Design the flat plate that carries a gimbal motor. An aircraft has two such drives, roll and tilt, and one plate should serve both: 400 a year. Origin on the motor's axis, x toward the support tube.

The motor's base is 54 mm across, with four M3 threads on the diagonals at 15 mm radius. Its hollow shaft needs a 12 mm opening for leads. Its own leads, a bundle under 4 mm across, come out at 21 mm radius, and the motor likes air. Standoffs to a second plate, 25 mm away, stand at 36 mm radius at 90°, 180° and 270°.

Two tube clamps, each 32 × 6 mm, lie across x = 46 and x = 70, with M3 screws at y = ±13. On the roll drive only, a 4 mm shoulder screw passes at x = 58, and a 53 mm square circuit board stands behind the plate on M3 spacers, 45 mm apart both ways. At 2 g the tube pulls with 200 N along x.

The load lies in the plate's own plane, so a thin sheet is enough. I rout it from 2 mm phenolic laminate, which needs no tool of its own. At the first clamp's screws the section is (34 − 2 × 3.4) × 2 = 54 mm², so 200 N gives under 4 MPa.

The middle is a 53 mm square that backs the circuit board. A 34 mm wide ear runs out to x = 74 and covers both clamps. Three lugs, 9 mm wide, reach the standoffs and leave out the sheet between them. Where lugs and ear leave the middle, 3 mm fillets ease the inner corners and suit the cutter.

Four 6 mm holes at 21 mm radius let the motor's lead out on whichever side is handy; the others pass air. The shoulder screw has a 4.2 mm hole. The tilt drive's plate keeps this hole and the four board holes unused, which is cheaper than a second drawing.

The part in build123d (millimetres):

```python
"""Motor plate."""

import math
from build123d import *

M3_CLEAR = 3.4
CLAMP_PITCH = 26  # between the two screws
CLAMP_T = 6
CLAMP_W = CLAMP_PITCH + CLAMP_T
CLAMP_SCREWS = (-CLAMP_PITCH / 2, CLAMP_PITCH / 2)
PLATE_W = CLAMP_W + 2  # of a plate that lies on clamps
PLATE_RIM = 4  # beyond the last screw
CAGE_T = 2
CAGE_LUG = 9  # width of the lugs for the standoffs
CAGE_POST_R = 36
EAR_CLAMPS = (46, 70)
EAR_LOCK = sum(EAR_CLAMPS) / 2  # on the roll drive a lock screw passes through the tube here, so that the drive doesn't hang by friction alone
LOCK_D = 4  # it is a shoulder screw, which seats without bending the plates
LOCK_HOLE = LOCK_D + 0.2
GM_BOLT_R = 15
GM_LEAD_R = 21
GM_LEAD_HOLE = 6
GM_SHAFT = 12
CUP_LIP_D = 34
CUP_BOLT_R = 22
CONTROLLER = 53
CONTROLLER_PITCH = 45


def polar(r, angle):
    return r * math.cos(math.radians(angle)), r * math.sin(math.radians(angle))


def square(r):
    """Four holes on the diagonals, at radius r."""
    return [polar(r, 45 + 90 * k) for k in range(4)]


CAGE_ANGLES = (90, 180, 270)
CAGE_POSTS = [polar(CAGE_POST_R, a) for a in CAGE_ANGLES]
CONTROLLER_HOLES = [(x * CONTROLLER_PITCH / 2, y * CONTROLLER_PITCH / 2) for x in (-1, 1) for y in (-1, 1)]


def through(places, d):
    """Holes along z through the part that is being built."""
    with Locations(*places):
        Cylinder(d / 2, 200, mode=Mode.SUBTRACT)


def cage_plate(outline, holes, motor_side, locks=()):
    with BuildPart() as plate:
        extrude(outline, CAGE_T)
        if locks:
            through(locks, LOCK_HOLE)
        through(holes + square(GM_BOLT_R if motor_side else CUP_BOLT_R), M3_CLEAR)
        through([(0, 0)], GM_SHAFT if motor_side else CUP_LIP_D)
        if motor_side:
            through([polar(GM_LEAD_R, 90 * k) for k in range(4)], GM_LEAD_HOLE)  # for air and the motor's lead
    return plate.part


middle = RectangleRounded(CONTROLLER, CONTROLLER, PLATE_RIM)
more = CONTROLLER_HOLES
motor_side = True

with BuildSketch(mode=Mode.PRIVATE) as outline:
    add(middle)
    RectangleRounded(EAR_CLAMPS[1] + PLATE_RIM, PLATE_W, PLATE_RIM, align=(Align.MIN, Align.CENTER))
    for angle in CAGE_ANGLES:
        with Locations(polar(CAGE_POST_R / 2, angle)):
            SlotCenterToCenter(CAGE_POST_R, CAGE_LUG, rotation=angle)
    roots = [v for v in outline.vertices() if min(abs(v.X), abs(v.Y)) > 1 and math.hypot(v.X, v.Y) < CAGE_POST_R - 4]
    fillet([v for v in roots if min(abs(abs(c) - half) for c in (v.X, v.Y) for half in (CAGE_LUG / 2, PLATE_W / 2)) < 0.01], 3)

result = cage_plate(outline.sketch, CAGE_POSTS + more + [(x, y) for x in EAR_CLAMPS for y in CLAMP_SCREWS], motor_side, [(EAR_LOCK, 0)])
```
